This is the shell of a bicycle's rear hub. Positions are along the axle from the wheel's midplane, plus toward the drive side.

Inside, two 28 x 8 mm bearings sit at −54 to −46 and 7 to 15. A steel ratchet ring, 40 mm across with six round lobes of 5 mm on a 39 mm circle, sits at 15.5 to 23.5 and brings in up to 181 N·m. A 47 mm seal fills 23.5 to 27.5. A 14 mm axle passes through.

The brake rotor seats at −52.2 on six M5 screws on a 44 mm circle, and its 33.3 mm bore needs centring. Thirty-two 2 mm spokes run to a rim of 293 mm radius, crossing three times. The sprockets begin at 28. The brake caliper reaches in to −40 beyond 51 mm radius.

The hub is ridden in rain. Make 20,000 a year.

I forge the shell in 6061 to get the flanges and waist near shape, solution treat and age it to T6, then turn it from both ends.

The flanges stand at 20 and −33 mm, spread widely for a stiff wheel while keeping the spokes clear of sprockets and caliper. They are 68 mm across and 2.8 mm thick, each with sixteen 2.6 mm holes on a 60 mm circle. Outside the holes their outer faces slope, so the outer spokes lie flat on them.

A plain press fit could let the ratchet ring slip, so its bore has six matching pockets. Each lobe takes about 181,000/(6 x 21) = 1.4 kN over 2 x 8 mm, or 90 MPa, which the alloy can bear in T6, where it yields at about 275 MPa.

The rotor boss is 54 mm across, leaving 2.5 mm outside the M5 threads, which are 10 mm deep. A 33 mm pilot centres the rotor. Between the flanges the barrel slims to 28 mm over a 22 mm bore.

The part in CadQuery (millimetres):

```python
"""Rear hub."""

import cadquery as cq

REAR_W = 67.5
BEARING_TIGHT = 0.012
SPOKES = 32
FLANGES, FLANGE_R, FLANGE_T, FLANGE_SLOPE, SPOKE_CIRCLE, SPOKE_HOLE = (20, -33), 34, 2.8, 1.1, 30, 2.6
NUT_L = 13.5
BEARING_D, BEARING_W = 28, 8
DRIVE_BEARING = 7
RATCHET_W = 15.5
RATCHET_T = 8
SEAL_D = 47
SEAL_W = 4
RATCHET_D = 40
LOBES = 6
LOBE_D = 5
ROTOR_CIRCLE = 22
ROTOR_SCREWS = 6
REAR_ROTOR = REAR_W - 15.3


def flange(w):
    """Outside the holes its outer face slopes, so that the outer spokes lie on it."""
    s, half = (1 if w > 0 else -1), FLANGE_T / 2
    return [(r, w + s * z) for r, z in ((FLANGE_R - 0.3, -half), (FLANGE_R, 0.3 - half), (FLANGE_R, half - FLANGE_SLOPE), (SPOKE_CIRCLE, half))][::s]


HUB_BORE, BOSS_R, PILOT_R, BARREL_R = 22, 27, 16.5, 14
SEAT_R = (BEARING_D - BEARING_TIGHT) / 2
REAR_END, HUB_MOUTH = REAR_W - NUT_L, RATCHET_W + RATCHET_T + SEAL_W
NEAR, FAR = FLANGES
WAIST = [(18, FAR + FLANGE_T / 2), (BARREL_R, FAR + 8), (BARREL_R, NEAR - 24)]

# outside from -z to +z, inside from +z to -z
outside = [
    (PILOT_R, -REAR_END), (PILOT_R, -REAR_ROTOR), (BOSS_R, -REAR_ROTOR), (BOSS_R, FAR - FLANGE_T / 2),
    *flange(FAR), *WAIST, (25, NEAR - 7), (25, NEAR - FLANGE_T / 2), *flange(NEAR),
    (25, NEAR + FLANGE_T / 2), (25, HUB_MOUTH),
]
inside = [
    (SEAL_D / 2, HUB_MOUTH), (SEAL_D / 2, HUB_MOUTH - SEAL_W),
    (RATCHET_D / 2, HUB_MOUTH - SEAL_W), (RATCHET_D / 2, RATCHET_W),
    (BEARING_D / 2 + 0.3, RATCHET_W), (SEAT_R, RATCHET_W - 0.6), (SEAT_R, DRIVE_BEARING), (HUB_BORE / 2, DRIVE_BEARING),
    (HUB_BORE / 2, BEARING_W - REAR_END), (SEAT_R, BEARING_W - REAR_END), (SEAT_R, 0.6 - REAR_END), (BEARING_D / 2 + 0.3, -REAR_END),
]

hub = cq.Workplane("XZ").polyline(outside + inside).close().revolve(360, (0, 0, 0), (0, 1, 0))

# the far flange's spoke holes sit half a step round from the near one's
for w, start in ((NEAR, 0), (FAR, 360 / SPOKES)):
    spoke_holes = (
        cq.Workplane("XY", origin=(0, 0, w))
        .polarArray(SPOKE_CIRCLE, start, 360, SPOKES // 2)
        .circle(SPOKE_HOLE / 2)
        .extrude(FLANGE_T, both=True)
    )
    hub = hub.cut(spoke_holes)

rotor_holes = (
    cq.Workplane("XY", origin=(0, 0, -REAR_ROTOR))
    .polarArray(ROTOR_CIRCLE, 0, 360, ROTOR_SCREWS)
    .circle(5 / 2)
    .extrude(10)
)
lobe_holes = (
    cq.Workplane("XY", origin=(0, 0, RATCHET_W))
    .polarArray(RATCHET_D / 2 - 0.5, 0, 360, LOBES)
    .circle(LOBE_D / 2)
    .extrude(RATCHET_T)
)

result = hub.cut(rotor_holes).cut(lobe_holes)
```
